Where a feed screw's shaft leaves the sludge hopper, one part has to seal it and carry its bearing. Datum: the outer face of the hopper's end wall, which is mild steel 8 mm thick with a 100 mm hole.

The shaft is 60 mm in diameter at the seals. Use two lip seals, 60 x 80 x 10 and 60 x 90 x 10, with grease pumped between them from an M6 nipple; anything that still leaks must get out before the bearing. The bearing unit has a pilot 110 mm across and 12 mm long, a 165 mm flange seated 42 mm out, and four M14 bolts on a 138 mm circle, put in from outside. The screw pushes or pulls with up to 12 kN. The neighbouring shaft is 210 mm away. We need 48 a year.

One turned ring does all of it, so seals and bearing share one axis. S235 welds straight to the hopper wall. A 7 mm spigot, 99.7 mm across, centres the ring in the hole; the body is 165 mm in diameter, matching the bearing flange, and 42 mm long. A groove 2 mm wide and 0.5 mm deep, turned into the spigot right against the body, lets the body seat on the wall: a 1 mm radius there would meet the sharp edge of the hole, where there is only 0.15 mm of room, and hold the body about 0.5 mm off.

The bores step up outward: 61 mm round the shaft, 80 and 90 mm for the seals, 110 mm for the pilot. Each seal therefore goes in from outside, and the inner one passes through the outer one's seat. The pilot bore is 13 mm deep, so the flange seats before the pilot bottoms.

A 5 mm grease hole enters from above between the seals. A 5 mm drain leaves below, between the outer seal and the bearing. Four blind M14 threads, 22 mm deep, take 3 kN each and sit at 45 degrees to these holes.

CAD program (FreeCAD, mm):

```python
"""Seal housing. z runs outward along the shaft from the outer face of the hopper's end wall; y is up."""

import FreeCAD as App
import Part
from FreeCAD import Vector

SIDES = (-1, 1)
CHAMFER, BORE_CHAMFER = 1, 1.5
FLANGE_BOLT = 14
PILOT_FLANGE = 165
PILOT_BOLTS = 97.6
PILOT_D = 110
PILOT_L = 12
HOPPER_END_T = 8
SEAL_LAND = 60
SEAL_HOUSING_L = 42
SEAL_SPIGOT = 100
RELIEF_W, RELIEF_DEPTH = 2, 0.5  # a groove in the spigot, against the body, keeps clear of the hole's sharp edge
SEALS = {"Shaft seal": (80, -3), "Outer seal": (90, 13)}  # outside, and seat from the hopper's end
GREASE_Z, DRAIN_Z, DRAIN_D, NIPPLE_TAP, PILOT_TAP = 10, 26, 5, 8, (22, 30)  # grease between the seals purges the inner lip; leaks drain ahead of the bearing
SEAL_HOUSING_STEPS = (1 - HOPPER_END_T, (SEAL_SPIGOT - 0.3, 0), (PILOT_FLANGE, SEAL_HOUSING_L))
SEAL_BORES = ((PILOT_D, SEAL_HOUSING_L - PILOT_L - 1), *reversed(list(SEALS.values())), (SEAL_LAND + 1, SEAL_HOUSING_STEPS[0]))  # diameter, floor


def grid(a, b, centre=(0, 0)):
    return [(centre[0] + i * a / 2, centre[1] + j * b / 2) for i in SIDES for j in SIDES]


def hole(d, start, end, z):
    """A cylinder along y, at a height z on the shaft's axis."""
    return Part.makeCylinder(d / 2, end - start, Vector(0, start, z), Vector(0, 1, 0))


def spun(profile):
    """A solid of revolution from (radius, place along the axis)."""
    points = [Vector(r, 0, z) for r, z in profile]
    face = Part.Face(Part.makePolygon(points + points[:1]))
    return face.revolve(Vector(0, 0, 0), Vector(0, 0, 1), 360)


def blind_thread(d, core, depths, end, way, at=(0, 0)):
    """A tapped hole along z from an end face: depths of the thread and of the drilled hole."""
    thread, floor = depths
    base, direction = Vector(*at, end), Vector(0, 0, way)
    return [
        Part.makeCylinder(d / 2, thread, base, direction),
        Part.makeCylinder(core / 2, floor, base, direction),
    ]


def make_seal_housing():
    foot, (spigot, _), (flange, top) = SEAL_HOUSING_STEPS
    r, relief = spigot / 2, spigot / 2 - RELIEF_DEPTH
    rim, c = flange / 2, BORE_CHAMFER

    # Outside, from the foot of the spigot to the bearing end
    profile = [(r - CHAMFER, foot), (r, foot + CHAMFER), (r, -RELIEF_W), (relief, -RELIEF_W), (relief, 0)]
    profile += [(rim - CHAMFER, 0), (rim, CHAMFER), (rim, top - CHAMFER), (rim - CHAMFER, top)]

    # Bores, from the bearing end back to the foot
    for (d, floor), mouth in zip(SEAL_BORES[:-1], (SEAL_HOUSING_L, *(z for _, z in SEAL_BORES))):
        profile += [(d / 2 + c, mouth), (d / 2, mouth - c), (d / 2, floor)]
    (d, start), end = SEAL_BORES[-1], SEAL_BORES[-2][1]
    profile += [(d / 2 + c, end), (d / 2, end - c), (d / 2, start + c), (d / 2 + c, start)]
    housing = spun(profile)

    cutters = []
    for at in grid(PILOT_BOLTS, PILOT_BOLTS):
        cutters += blind_thread(FLANGE_BOLT, 12, PILOT_TAP, SEAL_HOUSING_L, -1, at)

    # The radial holes run 1 mm past the rim
    cutters.append(hole(5, 0, rim + 1, GREASE_Z))
    cutters.append(hole(6, rim - NIPPLE_TAP, rim + 1, GREASE_Z))
    cutters.append(hole(DRAIN_D, -rim - 1, 0, DRAIN_Z))
    for cutter in cutters:
        housing = housing.cut(cutter)
    return housing


result = make_seal_housing()
Part.show(result)
```
